Two driven wheels of a towing vehicle run on one standing axle, which doesn't turn. Distances are from the vehicle's middle.

The axle passes through two frame plates, 6 mm thick and reamed to 20 mm, with their outer faces at ±96. A tube of 22 mm bore and 180 mm length, welded between the plates, surrounds the axle and keeps them apart under the clamping force. Each wheel has two ball bearings of 20 mm bore, which fill ±126 to ±154; loose spacers fill the gap to the plates. Washers, each with one M8 screw, must clamp the inner rings, spacers and plates together from both ends.

Each wheel carries up to 460 N at ±140, and up to 370 N sideways at the floor, 75 mm below the axle. The axle has to slide in from one side when the frame is already welded. Dry, indoor use. 300 a year.

Sliding in from one side rules out a shoulder at each wheel, so the axle is a plain bar of one diameter, and the clamped stack locates the wheels.

Bending is greatest at the plate's outer face: 460 N × 44 mm + 370 N × 75 mm = 48 N m. On 20 mm that is 61 MPa, modest for C45, so the bearings' bore can stand as the diameter. Bright bar is ground centreless to 19.98, which slips through the plates and rings.

The length is 307 against a stack of 308. Each washer therefore meets the bearing's ring before it meets the axle, and the screw really clamps. Both ends have an M8 thread 16 deep and a 1 mm chamfer to find the bores. The threads end some 40 mm outside the plates, away from the highest bending. Blackened against rust.

CAD program (OpenSCAD, mm):

```openscad
// Axle. It lies along z; z = 0 is one end, 153.5 mm from the vehicle's middle.

$fn = 96;
eps = 0.01;

PITCH = 1.25;  // M8, ISO 261 coarse thread
SLIP_FIT = 0.02;
TRACK = 280;
AXLE_D = 20;
AXLE_THREAD = 16;
WHEEL_BEARING = [20, 47, 14];
STACK_X = TRACK / 2 + WHEEL_BEARING[2];
AXLE_L = 2 * STACK_X - 1;

d = AXLE_D - SLIP_FIT;
chamfer = 1;


// A round bar about z, chamfered at both ends.
module bar(d, length, chamfer) {
    rotate_extrude()
        polygon([
            [0, 0],
            [d / 2 - chamfer, 0],
            [d / 2, chamfer],
            [d / 2, length - chamfer],
            [d / 2 - chamfer, length],
            [0, length]
        ]);
}


// A blind tapped hole on the axis, from its mouth at z = 0 up to its drill point.
module tapped(thread, pitch, depth) {
    core = round((thread - pitch + 0.01) * 10) / 10;
    drilled = depth + 3 * pitch;
    point = drilled + core / 2 * tan(20);
    rotate_extrude()
        polygon([
            [0, -eps],
            [thread / 2, -eps],
            [thread / 2, depth],
            [core / 2, depth],
            [core / 2, drilled],
            [0, point]
        ]);
}


difference() {
    bar(d, AXLE_L, chamfer);
    tapped(8, PITCH, AXLE_THREAD);
    translate([0, 0, AXLE_L])
        mirror([0, 0, 1])
            tapped(8, PITCH, AXLE_THREAD);
}
```
